Two moulded boards in a 12 kV vacuum breaker stand parallel, 138 mm apart face to face. One carries the interrupters and is fixed to the tank; the other guides their drive plungers. Four pillars, at the corners of an 80 x 110 mm rectangle, hold the guide board from the first. An M10 steel stud reaches 20 mm into each pillar at the fixed end, and an insulating M10 screw of glass-filled nylon 20 mm at the other. The plungers push the guide board sideways at each operation, up to 600 N per pillar. The pillars stand among live parts of different phases, in dry insulating gas. The yearly need is 1,200.

Because it stands between phases, the pillar has to be an insulator and a beam at once. Phenolic laminate rod does both and can be turned and tapped, so no mould is needed.

It is a plain 24 mm rod, 138 mm long. The nylon screw cannot clamp its end firmly enough to share the bending, so the end on the steel stud is reckoned to carry it all: 600 × 138 = 83 Nm. At the tapped end the section modulus is about 1,320 mm³, so the stress is 63 MPa. That is high for laminate, which breaks in bending at some 100 MPa: the factor is only about 1.6, and that against a single push. This push returns at each operation and tires the laminate, so the pillar as drawn is too weak. It must be 28 mm thick, for which both boards have room: the section modulus is then about 2,120 mm³, the stress 39 MPa and the factor about 2.6.

Each end has a blind M10 thread 24 mm deep, which takes the 20 mm of stud or screw with 4 mm to spare. Blind holes keep solid laminate between the ends: with the tap drill's run-out, 138 − 2 × 28.5 = 81 mm of it remains. Both ends are alike, so the pillar cannot be fitted the wrong way round.

CAD program (CadQuery, mm):

```python
"""Board pillar."""

import cadquery as cq

GUIDE_X = 73
CARRIER_X = 231
GUIDE_THICK = 20


def tap(body, face, d, pitch, depth):
    """A blind thread under the face, drilled three pitches deeper."""
    body = body.faces(face).workplane(origin=(0, 0, 0)).hole(d, depth)
    return (
        body.faces(face)
        .workplane(origin=(0, 0, 0))
        .hole(round(d - pitch + 0.01, 1), depth + 3 * pitch)
    )


length = CARRIER_X - GUIDE_X - GUIDE_THICK
pillar = cq.Workplane("XY").circle(24 / 2).extrude(length).faces("<Z or >Z").edges().chamfer(0.5)
for end in ("<Z", ">Z"):
    pillar = tap(pillar, end, 10, 1.5, 24)

result = pillar
```
